A spring-loaded pulley keeps a mower's cutter belt tight. This is the lever that carries it.

Origin: the pivot's axis, at the height of the belt's middle. The pivot is a steel hub, 30 mm outside, that ends 20 mm above the belt's middle. The pulley turns on an M10 bolt at x −12, y −121. A spring with a 28 mm coil and 3.5 mm wire hooks on at x 45, y 95 and pulls with 280 N toward −x. The lever swings 16 degrees one way and 7.5 the other. The rims of the drive pulleys reach 12 mm above the belt's middle, and the lever passes over them.

Vibration, dust and wet grass. One per machine, 200 machines a year.

Pivot, pulley and spring can share one plane above the rims, so the lever is a flat plate. It is S355, 6 mm thick, laser cut and welded to the hub level with its top. Its underside then clears the rims by 2 mm.

The spring presses the pulley on the belt with 280 × 95 / 122 = 218 N. The arm is 44 mm wide at the hub and tapers to 28 at the pulley. Just outside the hub the bending stress is under 15 MPa.

The spring's arm ends in a finger 16 mm wide that points along the pull, with a 6.6 mm hole near its tip. It keeps the 28 mm coil clear of the arm's edge. The hub's hole is 30.3 mm, so the hub slips in for welding.

CAD program (CadQuery, mm):

```python
"""Jockey arm. One end carries the pulley; the spring hooks into the nose of the other. Its underside is at z = 0, 14 mm above the belt's middle."""

import math
import cadquery as cq


def polar(radius, degrees, centre=(0, 0)):
    return centre[0] + radius * math.cos(math.radians(degrees)), centre[1] + radius * math.sin(math.radians(degrees))


LUG_T = 6
CLEAR = {4: 4.5, 5: 5.5, 6: 6.6, 8: 9, 10: 10.5, 12: 13}
EYE_R = 15
LIFT_TUBE_D = 30
JOCKEY_ARM = 122
JOCKEY_ANGLE = -95.5
JOCKEY_TAIL = (45, 95)


def lever(radius, end, end_radius):
    """An arm that tapers from a hub at the origin to an eye."""
    degrees = math.degrees(math.atan2(end[1], end[0]))
    spread = math.degrees(math.acos((radius - end_radius) / math.hypot(*end)))
    return (
        cq.Workplane("XY")
        .moveTo(*polar(radius, degrees - spread))
        .lineTo(*polar(end_radius, degrees - spread, end))
        .threePointArc(polar(end_radius, degrees, end), polar(end_radius, degrees + spread, end))
        .lineTo(*polar(radius, degrees + spread))
        .threePointArc(polar(radius, degrees + 180), polar(radius, degrees - spread))
        .close()
        .extrude(LUG_T)
    )


(x, y), nose = JOCKEY_TAIL, 30
eye = polar(JOCKEY_ARM, JOCKEY_ANGLE)
arm = (
    lever(22, eye, EYE_R - 1)
    .union(lever(20, (x + nose, y), 10))
    .union(cq.Workplane("XY").center(x + nose / 2, y).slot2D(nose + 16, 16).extrude(LUG_T))
)
for at, d in (((0, 0), LIFT_TUBE_D + 0.3), (eye, CLEAR[10]), (JOCKEY_TAIL, CLEAR[6])):
    arm = arm.cut(cq.Workplane("XY").center(*at).circle(d / 2).extrude(LUG_T))

result = arm
```
